One of these arms on each side guides the top of a model car's steering knuckle, 1,000 a year in all. From the hinge axis, the ball's centre is 38.7 mm outboard and 7.9 mm down. The hinge is a 4 mm brass tube, 31 mm long, through a fixed barrel 22 mm long. An M8 x 0.5 plug enters from above, with its back 3.2 mm over the ball's centre; below it lies a 7.4 mm ball seat that ends 1.5 mm under the centre in a 118° cone. The stud leaves downward and leans up to 37° outboard; its 3.6 mm collar starts 4.4 mm from the ball's centre. A shock absorber passes between hinge and ball, and its rim reaches 22.2 mm from the hinge. A kerb pushes the ball rearward with 7 N. The arm is on show and should shine gold.

A gold shine on 1,000 light arms a year points to moulded ABS, which plates well. Front and rear are symmetrical, so one mould serves both sides of the car.

The arm is a fork. Its legs stand 0.3 mm off the barrel and are 4 mm wide, reamed to 4.1 mm to turn on the tube. The opening between them runs out to 23 mm, which clears the shock's rim by about 0.8 mm. Pockets from below leave a roof of about 2 mm, so the moulding cools evenly. The walls have 1° of draft.

The tip is 5.7 mm thick with a 6.6 mm radius, which leaves 2.6 mm outboard of the plug's thread; inboard, the pocket comes within 1.6 mm of it. Tapping follows moulding, and the drill's point forms the cone for the seat. At 37° the stud's collar rises to 2.4 mm below the ball's centre, but the arm's face is at 2.5 mm. A dish 0.4 mm deep, shifted outboard, gives it room. Two small blind holes flank the plug and leave only 0.6 mm to its thread. The kerb's 7 N on the plug's flank, 8 by 3.2 mm, makes 0.3 MPa, which that wall bears.

The model, in FreeCAD:

```python
"""Upper arm."""

import math
import FreeCAD as App
import Part
from FreeCAD import Vector

UPPER_HINGE, UPPER_BALL = (37.5, 37), (76.2, 29.1)
PITCH = {1.4: 0.3, 2: 0.4, 2.5: 0.45, 3: 0.5, 7: 0.5, 8: 0.5}
DRILL_POINT = 118
BULK_HALF_DEPTH = 11
DRAFT, ARM_EDGE_R = 1, 1
ARM_WALL, POCKET_R = 2, 0.5
ARM_HALF_WIDTH, ARM_TIP_R, ARM_THICK, LEG_PLAY = 15.3, 6.6, 5.7, 0.3
UPPER_LEG = BULK_HALF_DEPTH + LEG_PLAY
UPPER_WINDOW, UPPER_WINDOW_WALL = 23, 1.7  # the window reaches out far enough to clear the gland's knurled rim at full lift
HINGE_BORE = 4.1
PIN_HOLE_D, PIN_HOLE_Y, PIN_HOLE_DEPTH = 1.2, 5.2, 2.5
DISH_D, DISH_DEPTH, DISH_SHIFT = 7.8, 0.4, 1.7  # in each arm, where the collar leans at full lift
BALL_PLUG_D = 8
SEAT_BACK = 3.2
SEAT_FRONT = 1.5
SEAT_STOP_D = 6.4
SEAT_TAPPED = 3.6


def relative(point, origin):
    return (point[0] - origin[0], point[1] - origin[1])


def outline(corners, grow=0):
    """A closed wire through corners (u, v) or (u, v, radius), with its sides moved outward by grow."""
    points = [Vector(corner[0], corner[1], 0) for corner in corners]
    area = sum(p.x * q.y - q.x * p.y for p, q in zip(points, points[1:] + points[:1]))
    way = math.copysign(1, area)
    bends = []
    for i, corner in enumerate(corners):
        a = (points[i] - points[i - 1]).normalize()
        b = (points[(i + 1) % len(points)] - points[i]).normalize()
        out_a, out_b = Vector(a.y, -a.x, 0) * way, Vector(b.y, -b.x, 0) * way
        point = points[i] + (out_a + out_b) * (grow / (1 + out_a.dot(out_b)))
        if len(corner) > 2:
            turn = math.atan2(a.x * b.y - a.y * b.x, a.dot(b))
            radius = corner[2] + math.copysign(grow, grow * turn * way)
            half = abs(turn) / 2
            reach = radius * math.tan(half)
            middle = point + (b - a).normalize() * (radius / math.cos(half) - radius)
            bends.append((point - a * reach, middle, point + b * reach))
        else:
            bends.append((point,))
    edges = []
    for bend, following in zip(bends, bends[1:] + bends[:1]):
        if len(bend) > 1:
            edges.append(Part.Arc(*bend).toShape())
        edges.append(Part.LineSegment(bend[-1], following[0]).toShape())
    return Part.Wire(edges)


def mirrored(corners):
    """Corners followed by their mirror images, in which the second coordinate changes its sign."""
    return [*corners, *[(x, -y, *r) for x, y, *r in reversed(corners)]]


def point_length(d):
    return d / 2 / math.tan(math.radians(DRILL_POINT / 2))


def nose(a, b, centre_x):
    """The corner between a and b whose rounding is the arm's tip about the ball."""
    def touching(point, turn):
        aim = math.atan2(-point[1], centre_x - point[0]) + turn * math.asin(ARM_TIP_R / math.dist(point[:2], (centre_x, 0)))
        return math.tan(aim)
    ka, kb = touching(a, -1), touching(b, 1)
    x = (b[1] - a[1] + ka * a[0] - kb * b[0]) / (ka - kb)
    return (x, a[1] + ka * (x - a[0]), ARM_TIP_R)


UPPER_TIP = relative(UPPER_BALL, UPPER_HINGE)
UPPER_FACE = UPPER_TIP[1] + SEAT_BACK
ARM_START, ARM_END, ARM_LOW, ARM_HIGH = -12, 56, -15, 6  # bounds of the sketches
UPPER_TOP = [(-3.7, 3.7, 3.6), (16, 3.7, 25), (32, UPPER_FACE, 2)]
UPPER_UNDER = [(-3.8, 0), (-3.4, -3.9, 3.3), (15, -2.4, 20), (31, UPPER_FACE - ARM_THICK, 4)]
UPPER_FLANK = [(11, -ARM_HALF_WIDTH, 30), (11, ARM_HALF_WIDTH, 30)]
UPPER_PLAN = [(ARM_START, -ARM_HALF_WIDTH), UPPER_FLANK[0], nose(*UPPER_FLANK, UPPER_TIP[0]), UPPER_FLANK[1], (ARM_START, ARM_HALF_WIDTH),
              (ARM_START, UPPER_LEG), (8, UPPER_LEG, 14), (UPPER_WINDOW, 6, 7.5), (UPPER_WINDOW, -6, 7.5), (8, -UPPER_LEG, 14), (ARM_START, -UPPER_LEG)]
UPPER_POCKET = mirrored([(UPPER_WINDOW + UPPER_WINDOW_WALL, 7.1, 8), (14, 10.7, 0.6), (14, 12.5, 0.6), (33, 6.6, 1)])


def side_body(corners, start=ARM_START, drop=0, half_width=30, floor=ARM_LOW - 15):
    """All that lies under a side outline."""
    line = [(x, z - drop, *r) for x, z, *r in corners]
    lead = [(start, line[0][1])] if start < line[0][0] else []
    side = Part.Face(outline([(start, floor), *lead, *line, (ARM_END, line[-1][1]), (ARM_END, floor)]))
    side.rotate(Vector(0, 0, 0), Vector(1, 0, 0), 90)
    side.translate(Vector(0, -half_width, 0))
    return side.extrude(Vector(0, 2 * half_width, 0))


def drafted(corners):
    """A plan outline, true to size at the hinge's height, that narrows upward."""
    sections = []
    for z in (ARM_LOW, ARM_HIGH):
        section = outline(corners, -z * math.tan(math.radians(DRAFT)))
        section.translate(Vector(0, 0, z))
        sections.append(section)
    return Part.makeLoft(sections, True, True)


def crown_rim(body):
    """The edges where drafted walls meet the top."""
    crown = []
    for face in body.Faces:
        u0, u1, v0, v1 = face.ParameterRange
        normal = face.normalAt((u0 + u1) / 2, (v0 + v1) / 2)
        if abs(normal.y) < 1e-6 and abs(abs(normal.z) - math.sin(math.radians(DRAFT))) > 1e-4 and face.CenterOfMass.z > ARM_LOW + 0.1:
            crown.append(face)
    rim = [edge for face in crown for edge in face.Edges]
    return [edge for edge in rim if sum(edge.isSame(other) for other in rim) == 1 and edge.CenterOfMass.z > ARM_LOW + 0.1]


def arm_skin(plan, top):
    """The outside of an arm, before its underside is cut."""
    skin = drafted(plan).common(side_body(top, start=top[0][0])).Solids[0]
    return skin.makeFillet(ARM_EDGE_R, crown_rim(skin))


def arm_hollow(pocket, top):
    """The pocket under an arm, which leaves an even wall."""
    hollow = drafted(pocket).common(side_body(top[1:], drop=ARM_WALL * 1.1)).Solids[0]
    return hollow.makeFillet(POCKET_R, crown_rim(hollow))


def seat_core(tip):
    """The cored hole for a ball seat, which goes in from above; it is drilled to size later."""
    return Part.makeCone(SEAT_STOP_D / 2, SEAT_STOP_D / 2 + ARM_THICK * math.tan(math.radians(DRAFT)), ARM_THICK,
                         Vector(tip[0], 0, tip[1] + SEAT_BACK - ARM_THICK))


def dish(tip):
    """A shallow recess on the knuckle's side of a tip."""
    return Part.makeCone(DISH_D / 2 - DISH_DEPTH, DISH_D / 2 + DISH_DEPTH, 2 * DISH_DEPTH,
                         Vector(tip[0] + DISH_SHIFT, 0, tip[1] + SEAT_BACK - ARM_THICK + DISH_DEPTH), Vector(0, 0, -1))


def seat_hole(x, z):
    """Tapped for the plug; the drill's point leaves the cone on which the seat rests."""
    core = BALL_PLUG_D - PITCH[BALL_PLUG_D]
    depth = SEAT_BACK + SEAT_FRONT - point_length(core - SEAT_STOP_D)
    top, down = Vector(x, 0, z + SEAT_BACK), Vector(0, 0, -1)
    return [
        Part.makeCylinder(core / 2, depth, top, down),
        Part.makeCone(core / 2, 0, point_length(core), top + down * depth, down),
        Part.makeCylinder(BALL_PLUG_D / 2, SEAT_TAPPED, top, down),
    ]


HINGE_HOLE = Part.makeCylinder(HINGE_BORE / 2, 2 * ARM_HALF_WIDTH + 3, Vector(0, -ARM_HALF_WIDTH - 0.2, 0), Vector(0, 1, 0))
PIN_HOLES = [Part.makeCylinder(PIN_HOLE_D / 2, PIN_HOLE_DEPTH, Vector(UPPER_TIP[0], y, UPPER_FACE), Vector(0, 0, -1))
             for y in (PIN_HOLE_Y, -PIN_HOLE_Y)]

arm = arm_skin(UPPER_PLAN, UPPER_TOP)
for tool in [side_body(UPPER_UNDER), arm_hollow(UPPER_POCKET, UPPER_TOP), seat_core(UPPER_TIP), dish(UPPER_TIP),
             *PIN_HOLES, HINGE_HOLE, *seat_hole(*UPPER_TIP)]:
    arm = arm.cut(tool)

result = arm.removeSplitter()
Part.show(result)
```
